This block carries a stylus pickup along two fixed shafts, smoothly and without rolling. Origin: on the main shaft's axis at the block's middle; x along travel, y towards the second shaft, z up; mm.

- Shafts: both 4 h6, hardened; the second at y 13, z 0.
- Stop walls: 46 apart; travel 18.
- Feed nut: on a screw at y −13, pushing at y −9 on a 2 mm pin at x −5.5, z 0. The push is 3 N, or about 70 N if the motor stalls on a stop.
- Anti-roll spring: on top, z 4.5, M2 screws at (±2.4, 4.5). It presses a pad down on the second shaft.
- Two switch cams: on top, M2 screws at (±8.75, 4.5).
- Pickup's leaf spring: clamped from below at z −4.2 by M2 screws at (10.9, ±3.9). Its 12 mm wide tab ends at x 12.9 and must be held square.

Light oil for life. 3,000 a year.

With 46 mm between the walls and 18 mm of travel, the block is 28 mm long. I want all of that length for guiding, since the push comes 9 mm off the shaft. A slot in the middle, 16 x 5 mm, leaves two 6 mm bores whose centres are 22 mm apart. At 3 N each then carries 3 x 9 / 22 = 1.2 N sideways, too little to jam.

Brass C360 runs well on hardened steel with a little oil, and it mills and taps cleanly. The bores are reamed in line to 4.03 mm.

A jaw 10 mm wide and 3 mm thick reaches under the second shaft. The spring above pulls it up against that shaft, so roll has no play.

Underneath, a groove 6 mm wide and 0.8 mm deep takes the leaf's tab. Its rear wall at x 12.9 is the edge that the tab butts on, which aims the pickup. The pin's hole is 1.98 mm, for a press fit.

The part in OpenSCAD (millimetres):

```openscad
// Slide block. Here z 0 is its underside, 5 mm below the main shaft's axis.

$fn = 96;

MICRO_PX = -1.5;  // end switch's plunger from the switch's middle, along y
MICRO_FREE = 5.9;  // plunger's tip at rest, from the switch's mounting holes, along x
AXIS_Z = 22;
SHAFT_D = 4;
BLOCK_X = -9;
BLOCK_L = 28;
BLOCK_W = 14;
BLOCK_Z = 17;
BLOCK_H = 9.5;
RELIEF_L = 16;
RELIEF_W = 5;
RELIEF_R = 2.2;
JAW_L = 10;
JAW_Y = 16;
END_T = 5;
NUT_X = -14.5;
DOWEL_SEAT_D = 1.98;
SWITCH_Y = 6.5;
PLUNGER_PRESS = 0.65;
CAM_D = 5;
CAM_THROW = 0.5;
TRIP_X = BLOCK_L / 2 + END_T / 2 - MICRO_FREE + PLUNGER_PRESS - CAM_D / 2;
TRIP_Y = SWITCH_Y + MICRO_PX;
CAM_SCREWS = [for (side = [-1, 1]) [side * TRIP_X, TRIP_Y - CAM_THROW]];
TAB_X = 1.9;
TAB_L = 4;
GROOVE_W = 6;  // the skid spring's tab butts on this groove's wall, which aims the pickup
GROOVE_H = 0.8;
GROOVE_X = TAB_X + (TAB_L - GROOVE_W) / 2;
CLAMP_SCREWS = [[TAB_X, -3.9], [TAB_X, 3.9]];
PRELOAD_SCREWS = [[-2.4, 4.5], [2.4, 4.5]];
JAW_R = 3.5;  // inner corners between jaw and block
eps = 0.01;

module block_outline() {
    offset(r = -JAW_R) offset(delta = JAW_R) {
        square([BLOCK_L, BLOCK_W], center = true);
        translate([-JAW_L / 2, 0]) square([JAW_L, JAW_Y]);
    }
}

module relief() {
    offset(r = RELIEF_R)
        square([RELIEF_L - 2 * RELIEF_R, RELIEF_W - 2 * RELIEF_R], center = true);
}

axis = AXIS_Z - BLOCK_Z;

module block() {
    difference() {
        linear_extrude(BLOCK_H)
            difference() {
                block_outline();
                relief();  // leaves two short bores, far apart
            }

        // the jaw runs under the sub shaft
        translate([-BLOCK_L / 2 - eps, BLOCK_W / 2, axis - SHAFT_D / 2])
            cube([BLOCK_L + 2 * eps, JAW_Y, BLOCK_H]);

        translate([0, 0, axis])
            rotate([0, 90, 0])
                cylinder(d = SHAFT_D + 0.03, h = BLOCK_L + 2 * eps, center = true);

        translate([NUT_X - BLOCK_X, 0, axis])
            rotate([90, 0, 0])
                cylinder(d = DOWEL_SEAT_D, h = BLOCK_W / 2 + eps);

        // M2
        for (p = concat(PRELOAD_SCREWS, CAM_SCREWS))
            translate([p[0], p[1], BLOCK_H - 4.6])
                cylinder(r = 1, h = 4.6 + eps);

        translate([GROOVE_X - BLOCK_X - GROOVE_W / 2, -JAW_Y, -eps])
            cube([GROOVE_W, 2 * JAW_Y, GROOVE_H + eps]);

        // M2
        for (p = CLAMP_SCREWS)
            translate([p[0] - BLOCK_X, p[1], GROOVE_H - eps])
                cylinder(r = 1, h = 3.5 + eps);
    }
}

block();
```
